- Job: the working surface of an isolated laboratory table. Instruments, posts and a microscope bridge are screwed to it.
- Datum: middle of the upper face.
- Fixtures use 1/4-20 UNC screws on a 25.4 mm grid, 38 columns across the width and 41 rows along the depth, centred on the datum.
- Below, it is bonded to a honeycomb core of 1008 x 1100 mm, which has a trough 10 mm wide and 12 mm deep under each column.
- The corner pieces of the side walls end at 1016 x 1108 mm, with an outside radius of 25 mm. The skin must cover them without overhang.
- Load: up to 150 N of pull on one screw, besides its tightening.
- An earth terminal bar bears on the upper face and needs metal contact. Spills are wiped off with solvent.
- 120 a year.

The face has to conduct, resist solvents and hold 1558 threads. Painted steel would insulate the earth bar, so I use bare stainless steel; the ferritic grade 430 is enough indoors.

Thickness follows from the thread. At 4 mm the 1.27 mm pitch gives three full threads. Tightening loads it far more than the 150 N: 8.5 N m puts 8.5 / (0.2 x 0.00635) = 6.7 kN on the screw. Under both, the thread's cylinder, π x 6.35 x 4 = 80 mm², sees 86 MPa, and 430 shears at about 270 MPa. A thicker plate would add mass, and threads that this load does not need.

The sheet is sheared to 1016 x 1108 mm. A machining centre then drills the grid at 5.1 mm, taps the holes and mills the corners to 25 mm, so the whole pattern comes from one machine. Punched holes would not do: in 4 mm stainless they break out some 0.8 mm wider below, which leaves the lowest thread about a third of its height. The outer holes stay 38 mm from the sides and 46 mm from front and back. All holes go through, and the screw tips end in the troughs.

The part in build123d (millimetres):

```python
"""Top skin."""

from build123d import *

top_w = 1016
top_d = 1108
top_corner = 25
skin_t = 4
grid, grid_columns, grid_rows, grid_thread = 25.4, 38, 41, 6.35  # table holes 1/4-20 UNC at 1 inch; as in such tables, the skin gives three threads, which outlast a stainless screw

with BuildPart() as skin:
    with BuildSketch(mode=Mode.PRIVATE) as outline:
        RectangleRounded(top_w, top_d, top_corner)
    holes = [at * Wire.make_circle(grid_thread / 2) for at in GridLocations(grid, grid, grid_columns, grid_rows)]
    extrude(Face(outline.face().outer_wire(), holes), amount=-skin_t, clean=False)

result = skin.part
```
